- A dark decorative line just inside the edge binding, on both faces of a ukulele body. It also covers the plate's cut edge.
- Four lengths per instrument, each from the tail's centre line to the neck's: 12,000 a year.
- Rim, half-outline by corners (x, y, radius): (31, 0, 96), (136, 22, 92), (122, 144, 150), (78, 212, 65), (96, 261, 107), (107, 337, 63), (32, 349, 88).
- The binding's inner face lies 1.5 mm inside the rim.
- The plate is 2 mm thick and can be routed back to suit the line. It rests on a strip that reaches from 2 to 7 mm inside the rim and must keep at least 3.5 mm of it.
- The line should read clearly from a metre away.
- It carries no load, and is sanded flush with the wood.

A line 1.5 mm wide reads clearly and leaves the plate 4 mm of its support, more than the 3.5 mm it must keep. Its height is the plate's 2 mm, so it fills the step completely.

Black ABS is coloured right through, so sanding can't wear the line away. It softens with heat and takes the curve over a form. At the tightest arc, about 61 mm at its middle, the strip stretches by only 0.75 / 61 = 1.2 %.

The section is a plain rectangle, with no rounded edge and no top or bottom. Turned over, the strip for the right half fits the left, so all four lengths are one part bent on one form. Both ends are cut square on the centre line, where the halves butt.

CAD program (FreeCAD, mm):

```python
"""Purfling."""

from math import copysign

import FreeCAD as App
import Part
from FreeCAD import Vector

BODY_L = 349
OUTLINE = [(31, 0, 96), (136, 22, 92), (122, 144, 150), (78, 212, 65), (96, 261, 107), (107, 337, 63), (32, BODY_L, 88)]
PLATE_T = 2
BINDING_T = 1.5
PURFLING_T = 1.5


def half_plate(inset):
    """The right half of the plate, so far inside the body's outline."""
    corners = [Vector(0, 0, 0), *(Vector(x, y, 0) for x, y, _ in OUTLINE), Vector(0, BODY_L, 0)]
    along = [(b - a).normalize() for a, b in zip(corners, corners[1:])]
    inward = [Vector(0, 0, 1).cross(d) for d in along]

    first = last = Vector(0, inset, 0)
    edges = []
    for i, (_, _, r) in enumerate(OUTLINE):
        m, n = inward[i], inward[i + 1]
        # radii are negative where the outline bends outwards
        bend = copysign(r, m.cross(n).z)
        centre = corners[i + 1] + (m + n) * (bend / (1 + m.dot(n)))
        radius = bend - inset
        start = centre - m * radius
        middle = centre - (m + n).normalize() * radius
        end = centre - n * radius
        edges.append(Part.LineSegment(last, start).toShape())
        edges.append(Part.Arc(start, middle, end).toShape())
        last = end

    top = Vector(0, BODY_L - inset, 0)
    edges.append(Part.LineSegment(last, top).toShape())
    edges.append(Part.LineSegment(top, first).toShape())

    plate = Part.Face(Part.Wire(edges)).extrude(Vector(0, 0, PLATE_T))
    return plate.translated(Vector(0, 0, -PLATE_T / 2))


purfling = half_plate(BINDING_T).cut(half_plate(BINDING_T + PURFLING_T))

result = purfling
Part.show(result)
```
